This small block ends the turning of a hand-turned drum. It is fixed to the rim of a stationary disc 12 mm thick, in a notch 14.5 mm wide whose flat floor lies 46.5 mm from the axis, with an M5 thread at mid-thickness. The drum beside it has a radius of 50 mm and starts 2 mm from the disc's face; a friction ring of the same radius fills that gap and turns with the drum, and the block must not touch it. On the drum's rim stands a screw head, 10 mm in diameter and 6 mm high, centred 8 mm from the disc's face; it must strike the block and never pass it. A hard swing brings 380 N sideways. Make 100 a year, for indoor use.

The block has to sit low in the notch yet reach over a drum that stands higher than the notch's floor. A step does both. I saw it from 14 × 10 mm bright S235 bar, 24 mm long, mill the step, drill it 5.5 mm and paint it.

The foot is 11.5 mm long, so it ends 0.5 mm short of the disc's face. From there the underside is cut back 4 mm, which leaves a nose 6 mm thick with 0.5 mm of air over the drum. The nose reaches 12 mm past the disc, beyond the screw head's centre, and overlaps its height by 5.5 mm.

The 14 mm width fits the notch with 0.5 mm of play, so the notch stops the block from twisting about its one screw. At the root of the nose, 380 N × 8.5 mm ÷ 196 mm³ gives 16.5 MPa.

The model, in build123d:

```python
"""Stop dog. The origin lies on the notch's floor, on the fixing screw's axis at the disc's mid-thickness; x points toward the drum's side, z outward from the drum's axis."""

import functools
from typing import NamedTuple
from build123d import *

UP = (0, 0, 1)
DOWN = (0, 0, -1)
PITCH = {2.5: 0.45, 3: 0.5, 4: 0.7, 5: 0.8, 6: 1, 8: 1.25, 10: 1.5, 12: 1.75}
CLEAR = {2.5: 2.7, 3: 3.4, 4: 4.5, 5: 5.5, 6: 6.6, 8: 9, 10: 11}
DISC_T = 12
DOG_L, DOG_W, DOG_T, DOG_R, DOG_SEAT_R, DOG_FOOT_L = 24, 14, 10, 50.5, 46.5, 11.5


class Bore(NamedTuple):
    """A line of a hole table. kind: through, blind, flat, ream, tap (blind) or tap through; sink: a countersink's diameter."""

    at: tuple
    along: tuple
    d: float
    depth: float
    kind: str = "through"
    sink: float = 0
    fine: float = 0

    @property
    def pitch(self):
        return self.fine or PITCH[self.d]

    @property
    def core(self):
        return round(self.d - self.pitch + 0.01, 1)


def place(at, way=UP, across=None):
    return Plane(at, x_dir=across, z_dir=way).location


@functools.cache
def hole_shape(h):
    r = h.d / 2
    outline = [(0, 0), *([(h.sink / 2, 0), (r, h.sink / 2 - r)] if h.sink else [(r, 0)]), (r, h.depth)]
    if h.kind == "tap":
        outline += [(h.core / 2, h.depth), (h.core / 2, h.depth + 3 * h.pitch)]
    r, depth = outline[-1]
    with BuildPart() as hole:
        revolve(half_section([*outline, (0, depth + 0.6 * r * (h.kind in ("tap", "blind")))]), Axis.Z)
    return hole.part


def drill(table):
    if table:
        add([place(h.at, h.along) * hole_shape(h._replace(at=(), along=())) for h in table], mode=Mode.SUBTRACT)


def half_section(points):
    with BuildSketch(Plane.XZ) as section:
        Polygon(*points, align=None)
    return section.sketch


DOG_HOLES = [Bore((0, 0, DOG_T), DOWN, CLEAR[5], DOG_T)]

with BuildPart() as dog:
    with Locations((-DISC_T / 2, 0)):
        Box(DOG_L, DOG_W, DOG_T, align=(Align.MIN, Align.CENTER, Align.MIN))
    with Locations((DOG_FOOT_L - DISC_T / 2, 0)):
        Box(DOG_L, DOG_W, DOG_R - DOG_SEAT_R, align=(Align.MIN, Align.CENTER, Align.MIN), mode=Mode.SUBTRACT)
    drill(DOG_HOLES)

result = dog.part
```
